Each of a lamp's four friction joints turns about one of these. Need: 8,000 a year. Datum: z = 0 at the seat in the joint's fixed half, z towards the turning half.

- Fixed half: brass, with a flat seat 8 mm across and at least 9 mm of metal behind it.
- A 4.5 mm wire sleeve bends round the part in a cavity 18 mm across.
- Turning half: an 8.5 mm bore that ends at z = 28.5.
- On that face lies a steel washer, 2.5 mm thick, which must slide along this part but not turn on it. It drags with 1.2 N·m.
- Two disc springs with 8.2 mm bores follow. The first needs guiding; the second is centred by its pocket.
- A cap with an M4 shank, 9 mm long, is screwed into this part and presses the springs with up to 1,200 N. Its underside lies between z = 33.0 and 33.6 and must never touch this part.

It stays hidden, in dry rooms.

The pin has to be slim for the wires and thick enough for an M4 thread. At 8 mm it leaves 5 mm in the cavity for the 4.5 mm sleeve, and it guides the first spring.

Two flats, 6 mm across and 5 mm long, key the washer over its whole thickness. They leave 1 mm of wall round the M4 thread, and about 30 mm² there carries 1,200 N at 40 MPa. They also take the spanner that fits the pin.

The pin ends at z = 32.5, about 0.5 mm short of the cap at its lowest. The M4 hole is 12 mm deep, so the shank cannot bottom.

The fixed end is a 9 mm M6x0.75 stud with a relief 5 mm across, so that the shoulder seats squarely. The relief sees 1,200 / 19.6 = 61 MPa. Threadlocker holds the stud against the washer's drag. Stresses this low allow free-cutting steel, turned from bar, milled and zinc plated.

The model, in CadQuery:

```python
"""Pivot pin. Ties the halves together; shoulder on z = 0. The flats key the washer, and take the spanner that fits the pin."""

import cadquery as cq

SEAM = 1  # the gap between the two halves, filled by a friction washer
POCKET_L = 8.5
PIN_D = 8
PIN_FLATS = 6
FLATS_L = 5
PIN_THREAD = 6
PIN_THREAD_L = 9
PIN_RELIEF = (5, 1.3)
SPRING_ROOM = 2.4
KEYED_T = 2.5
TAKE_UP = 0.9
DRAW_THREAD = 4
DRAW_HOLE_L = 12
LEAD = 0.3
HALF_L = 24.5
SOCKET_Z = 11.5
SEAT_Z = HALF_L - POCKET_L
STACK = SOCKET_Z + SEAM + SEAT_Z  # from the pin's shoulder to the keyed washer's seat
PIN_L = STACK + KEYED_T + SPRING_ROOM - TAKE_UP


def turned(*points):
    """A solid of revolution about z, from its corners (r, z)."""
    return cq.Workplane("XZ").polyline(points).close().revolve(360, (0, 0, 0), (0, 1, 0))


def stud(d, length, relief):
    """Corners (r, z) of a threaded end below a shoulder at z = 0, from tip to shoulder."""
    r, root, tip = d / 2, relief[0] / 2, -length
    return [(root, tip), (r, tip + r - root), (r, -relief[1] - r + root), (root, -relief[1]), (root, 0)]


r = PIN_D / 2
result = (
    turned((0, -PIN_THREAD_L), *stud(PIN_THREAD, PIN_THREAD_L, PIN_RELIEF), (r, 0), (r, PIN_L - LEAD), (r - LEAD, PIN_L), (0, PIN_L))
    .faces(">Z")
    .workplane(origin=(0, 0, PIN_L))
    .hole(DRAW_THREAD, DRAW_HOLE_L)
    .faces(">Z")
    .workplane(origin=(0, 0, PIN_L))
    .rarray(1, PIN_FLATS + PIN_D, 1, 2)
    .rect(2 * PIN_D, PIN_D)
    .cutBlind(-FLATS_L)
)
```
